Please draw the post that holds a quadcopter's deck above its bottom plate at nose and tail. The two plates are 25 mm apart, face to face. An M3 screw enters from each end and reaches 5.5 mm in. At worst, two posts take the whole 60 N pull of the payload, 30 N each. A printed antenna tower slides over the rear two; its sleeves are bored 5.75 mm and run the full height. The posts must be gripped by hand or pliers while their lower screws are driven, before the tower and the deck go on, and either end may go up. Outdoor use. We fit four to a craft, so 4,800 a year.

Length is the one size that matters: 25 mm, which sets the deck's height. The load is small, so the post is turned from aluminium 6061-T6 and made light.

Its ends are 5.5 mm across, which leaves 0.25 mm in the tower's sleeves. Each end has a full-diameter band 5 mm long, for grip and for a broad seat on the plate. The bands are drawn smooth; they must be knurled, to no more than 5.5 mm over the crests, so that they still enter the sleeves. Between the bands it is waisted to 4.7 mm. At the weakest place, where thread and waist overlap, the ring is π/4 × (4.7² − 3²) = 10 mm², so 30 N gives 3 MPa.

A 2.5 mm tapping hole runs right through, and M3 threads go 8.5 mm deep from both ends, 3 mm more than the screws need. Both ends are alike, so it can't be fitted upside down. Edges are chamfered 0.3 mm to start the sleeves.

The part in build123d (millimetres):

```python
"""Long standoff."""

from build123d import *

BAY_H = 25
M3 = 3
POST_D, POST_WAIST, POST_BAND, POST_SLOPE, POST_EDGE, TAP_DRILL = 5.5, 4.7, 5, 1, 0.3, 2.5
LONG_POST = (BAY_H, 8.5)


def turned(profile):
    """Revolves points (radius, z) about Z, into the part that is being built."""
    return revolve(Face(Wire.make_polygon([(r, 0, z) for r, z in profile])), Axis.Z)


def standoff(length, thread):
    """Waisted, with a band and an M3 thread at each end. The bands' knurl isn't drawn."""
    half = [(TAP_DRILL / 2, thread), (M3 / 2, thread), (M3 / 2, 0), (POST_D / 2 - POST_EDGE, 0), (POST_D / 2, POST_EDGE), (POST_D / 2, POST_BAND), (POST_WAIST / 2, POST_BAND + POST_SLOPE)]
    with BuildPart() as post:
        turned(half + [(r, length - z) for r, z in half[::-1]])
    return post.part


result = standoff(*LONG_POST)
```
